Lenses are changed on this ring thousands of times, and it sets their distance from a camera's sensor. Seen from the lens, with angles anticlockwise and depths in mm behind the flange face, a lens has four lugs reaching 27.2 from the axis, one 36 degrees wide and three 26; they enter centred at 67.5 (the wide one), 157.5, 247.5 and 337.5 degrees, turn 45 degrees clockwise, and then have their front faces 2.8 deep, with a 0.6 spring ring between them and this part; it is clamped behind this part, and its four bent leaves press the lugs back with about 22 N in all. The throat must be 55 across, the camera's seat is a 68.2 recess, its floor 2.6 deep, with M2 threads for countersunk screws on a 31 radius at 45, 135, 225 and 315 degrees, a 2 mm lock pin comes through at 180 degrees on the same radius, the heaviest lens pulls with 294 N mm, and 200,000 are needed a year.

Thickness comes first: 2.8 mm to the lugs, less 0.6 mm of spring, leaves 2.2 mm. The ring is 2 mm thick, which with the spring behind it fills the 2.6 mm to the floor of the seat and so puts the flange face in its place. A lens turns against the rub of the spring's leaves, and can lift only 0.2 mm, against their 22 N.

It is turned from brass C360 tube, which cuts fast and clean at this volume, then milled, drilled and chrome plated against wear from the lens flanges.

- The outside is 68 mm, 0.1 mm clear all round in the recess.
- The bore is 52 mm, so the ring's own lugs stand 1.2 mm over those of the lens. Four gaps open it to the 55 mm throat.
- The gaps are 1 degree wider than the lens's lugs, and their round ends, left by the cutter, add more. The 36 degree lug still passes only the widest gap, so a lens goes in at one angle.
- Screw heads sink just below the flange face. Against the lens's pull each upper screw holds about 294/56/2 = 2.6 N.
- The pin's hole is 2.1 mm.

CAD program (FreeCAD, mm):

```python
"""Bayonet ring."""

import math
import FreeCAD as App
import Part
from FreeCAD import Vector

THROAT = 55
RING_D, RING_T, RING_SINK, LUG_BORE = 68, 2, 4.6, 52
MOUNT_SCREW_R = 31
LUGS = 4
CAP_TURN = 45
LUG_SPANS = (36, 26, 26, 26)  # the long lug lets a lens in at one angle only
CAP_LUGS, CAP_LOCKED = [360 / LUGS * k for k in range(LUGS)], (360 / LUGS - CAP_TURN) / 2
RING_GAPS = [(angle + CAP_LOCKED + CAP_TURN - (span + 1) / 2, span + 1) for angle, span in zip(CAP_LUGS, LUG_SPANS)]  # start and span
LOCK_X = -31


def sin(degrees):
    return math.sin(math.radians(degrees))


def cos(degrees):
    return math.cos(math.radians(degrees))


def polar(r, angle):
    return Vector(r * cos(angle), r * sin(angle), 0)


MOUNT_SCREWS = [polar(MOUNT_SCREW_R, 45 + 90 * k) for k in range(4)]


def arc_slot(start, span):
    """A round-ended slot along the lug bore, through the ring."""
    end, middle = start + span, start + span / 2
    r, half = LUG_BORE / 2, (THROAT - LUG_BORE) / 2
    arcs = [
        Part.Arc(polar(r - half, start), polar(r - half, middle), polar(r - half, end)),
        Part.Arc(polar(r - half, end), polar(r, end) + polar(half, end + 90), polar(r + half, end)),
        Part.Arc(polar(r + half, end), polar(r + half, middle), polar(r + half, start)),
        Part.Arc(polar(r + half, start), polar(r, start) + polar(half, start - 90), polar(r - half, start)),
    ]
    wire = Part.Wire([arc.toShape() for arc in arcs])
    return Part.Face(wire).extrude(Vector(0, 0, -RING_T))


bottom = Vector(0, 0, -RING_T)

ring = Part.makeCylinder(RING_D / 2, RING_T, bottom)
top_edges = [edge for edge in ring.Edges if edge.CenterOfMass.z > -0.01]
ring = ring.makeChamfer(0.3, top_edges)
ring = ring.cut(Part.makeCylinder(LUG_BORE / 2, RING_T, bottom))

for start, span in RING_GAPS:
    ring = ring.cut(arc_slot(start, span))

for screw in MOUNT_SCREWS:
    ring = ring.cut(Part.makeCylinder(2.2 / 2, RING_T, screw + bottom))
    ring = ring.cut(Part.makeCone(RING_SINK / 2, 0, RING_SINK / 2, screw, Vector(0, 0, -1)))

ring = ring.cut(Part.makeCylinder(2.1 / 2, RING_T, Vector(LOCK_X, 0, -RING_T)))

result = ring.removeSplitter()
Part.show(result)
```
